Three 120 mm fans in a tray need a carrier that also stops exhaust from flowing back round their frames. Measured in mm from the centre of the tray's front (x along, y across, z rearward), the fans' outlet faces lie at z 16.2, centred on x −149, −19 and 111, each with a 116 bore and 4.8 mm screws on a 104.8 square. The carrier slides in between end plates with inner faces at x ±213.8 and front-plate lips with inner faces at y ±65.3; it takes M3 screws at x −215, y −54, −6 and 54, z 8, and through both lips at x 0 and ±144, z 6.8, each loaded with 83 N. Plates 20 wide reach z 3.2 at x −202.3 and 85.7 near the −y lip, −85.7 and 202.3 near the other; a lamp board needs posts at (46, 13) and (46, 34), and leads, 5.5 thick along +y and 2.5 along −y, need holding, the thinner one passing through from the lamps. Yearly need: 4,000.

A shallow pan does both jobs: its floor seals round the fans, and four flanges fold forward, three of which take the screws. Galvanised steel, 1.2 mm, is turret punched and folded.

Each opening is a 135 mm circle trimmed to 118 mm across flats. That clears the 116 mm bore, leaves 12 mm of sheet between neighbouring openings, and keeps 4 mm between the opening and each fan screw's hole.

The side flanges stand 0.3 mm inside the lips and the far flange 0.6 mm short of its end plate, so the loaded carrier slides in. Of the two ends, only the near one is screwed. Drawn collars give those M3 threads 2.4 mm of metal, less a chamfer at the end screws.

Notches 23 mm wide clear the plates behind the front. Holes of 4.8 mm between and beyond the fans take snap-in lead saddles, and an 8 mm hole between two fan corners takes the lamp lead's grommet.

The part in FreeCAD (millimetres):

```python
"""Bulkhead. A pan that carries the fans and ties the near end plate, faceplate and side walls together."""

from math import cos, radians

import FreeCAD as App
import Part
from FreeCAD import Vector

WIDTH = 135
LENGTH = 430  # over the end plates, with the handles equally far from both
END = LENGTH / 2
T, R = 1.2, 1  # sheet and inside bend radius of shell, faceplate and bulkhead
BEND = R + T
SIDES = (-1, 1)
WALL_T = 1
INNER = WIDTH / 2 - WALL_T  # what lies under a wall reaches this far
M3 = 3
SINK_D = 6.3
COLLAR_H = 1.2  # with the sheet, as high as an M3 nut
HEAD_PLAY = 0.25  # under a head, so that it clamps the outer sheet and never lands on the inner one
MOUTH = SINK_D - 2 * (T - HEAD_PLAY)  # of a hole under a countersunk end plate
END_SCREW_Y, END_SCREW_Z = (-54, -6, 54), 8
SIDE_SCREW_X, FRONT_SCREW_Z = (-144, 0, 144), 6.8
HANDLE_SPAN = 165
HANDLE_X, HANDLE_SLANT = 144, 45
BACKING = (20, 16)
BACKING_T = 2
FAN_HOLES = 104.8
FAN_PITCH = 130
FAN_X = [-END + 66 + i * FAN_PITCH for i in range(3)]
OPENING_D, OPENING_FLATS = 135, 118
TAPPING_CLEAR = 5.2
PAN_FRONT, PAN_EDGE, PAN_PLAY = 15, 2.3, 0.3
PAN_ENDS = (T - END, END - T - 0.6)  # screwed to the near end plate and free of the far one
PAN_END_EDGE, PAN_NOTCH = T + BACKING_T + 0.5, (BACKING[0] + 3, 2.5)  # over the backing plates
PAN_Y, FAN_Z = INNER - T - PAN_PLAY, PAN_FRONT + T
SADDLE_X, SADDLE_Y = [x + FAN_PITCH / 2 for x in FAN_X], 58  # one after each fan
SADDLE_HOLE = 4.8
LAMP_X = SADDLE_X[1]
LAMP_Y = 24
STANDOFF_D = 4.2
LAMP_BOARD_HOLES = (-11, 10)
GROMMET_AT, GROMMET_HOLE = (LAMP_X, -56.5), 8  # between the corners of two fans; the bare hole passes the lamp plug

FEET_X = [e * HANDLE_X + s * HANDLE_SPAN / 2 * cos(radians(HANDLE_SLANT)) for e in SIDES for s in SIDES]
FAN_SCREWS = [(x + e * FAN_HOLES / 2, s * FAN_HOLES / 2) for x in FAN_X for e in SIDES for s in SIDES]
SADDLES = [(x, SADDLE_Y) for x in SADDLE_X] + [(SADDLE_X[-1], -SADDLE_Y)]
LAMP_POSTS = [(LAMP_X, LAMP_Y + u) for u in LAMP_BOARD_HOLES]
PAN_HOLES = [
    (TAPPING_CLEAR, FAN_SCREWS),
    (GROMMET_HOLE, [GROMMET_AT]),
    (SADDLE_HOLE, SADDLES),
    (STANDOFF_D, LAMP_POSTS),
]
# each screw with the direction into the pan
END_SCREWS = [(Vector(PAN_ENDS[0], y, END_SCREW_Z), Vector(1, 0, 0)) for y in END_SCREW_Y]
FRONT_SCREWS = [(Vector(x, s * PAN_Y, FRONT_SCREW_Z), Vector(0, -s, 0)) for s in SIDES for x in SIDE_SCREW_X]


def section(across, low, high, edge):
    """The section of a sheet with both sides bent down from the fan face to the edge."""
    bend_z = FAN_Z - BEND

    def at(u, z):
        return across * u + Vector(0, 0, z)

    def line(start, end):
        return Part.LineSegment(at(*start), at(*end)).toShape()

    def arc(u, side, radius):
        d = radius * cos(radians(45))
        return Part.Arc(
            at(u + side * radius, bend_z), at(u + side * d, bend_z + d), at(u, bend_z + radius)
        ).toShape()

    return Part.Face(
        Part.Wire(
            [
                line((low, edge), (low, bend_z)),
                arc(low + BEND, -1, BEND),
                line((low + BEND, FAN_Z), (high - BEND, FAN_Z)),
                arc(high - BEND, 1, BEND),
                line((high, bend_z), (high, edge)),
                line((high, edge), (high - T, edge)),
                line((high - T, edge), (high - T, bend_z)),
                arc(high - BEND, 1, R),
                line((high - BEND, PAN_FRONT), (low + BEND, PAN_FRONT)),
                arc(low + BEND, -1, R),
                line((low + T, bend_z), (low + T, edge)),
                line((low + T, edge), (low, edge)),
            ]
        )
    )


def collar(origin, inwards):
    """A drawn collar, from the outside of the sheet inwards."""
    return Part.makeCylinder((M3 + T) / 2, T + COLLAR_H, origin, inwards)


near, far = PAN_ENDS
bulkhead = (
    section(Vector(0, 1, 0), -PAN_Y, PAN_Y, PAN_EDGE)
    .translated(Vector(near + BEND, 0, 0))
    .extrude(Vector(far - near - 2 * BEND, 0, 0))
)
for u in FEET_X:
    bulkhead = bulkhead.cut(
        Part.makeBox(PAN_NOTCH[0], WIDTH, PAN_NOTCH[1], Vector(u - PAN_NOTCH[0] / 2, -WIDTH / 2, PAN_EDGE))
    )
bulkhead = bulkhead.fuse(
    section(Vector(1, 0, 0), near, far, PAN_END_EDGE)
    .translated(Vector(0, BEND - PAN_Y, 0))
    .extrude(Vector(0, 2 * (PAN_Y - BEND), 0))
).removeSplitter()

opening = Part.makeBox(
    OPENING_FLATS, OPENING_FLATS, T, Vector(-OPENING_FLATS / 2, -OPENING_FLATS / 2, PAN_FRONT)
).common(Part.makeCylinder(OPENING_D / 2, T, Vector(0, 0, PAN_FRONT)))
for x in FAN_X:
    bulkhead = bulkhead.cut(opening.translated(Vector(x, 0, 0)))
for d, places in PAN_HOLES:
    for x, y in places:
        bulkhead = bulkhead.cut(Part.makeCylinder(d / 2, T, Vector(x, y, PAN_FRONT)))

for origin, inwards in END_SCREWS + FRONT_SCREWS:
    bulkhead = bulkhead.fuse(collar(origin, inwards))
    bulkhead = bulkhead.cut(Part.makeCylinder(M3 / 2, T + COLLAR_H, origin, inwards))
for origin, inwards in END_SCREWS:
    bulkhead = bulkhead.cut(Part.makeCone(MOUTH / 2, 0, MOUTH / 2, origin, inwards))

result = bulkhead.removeSplitter()
Part.show(result)
```
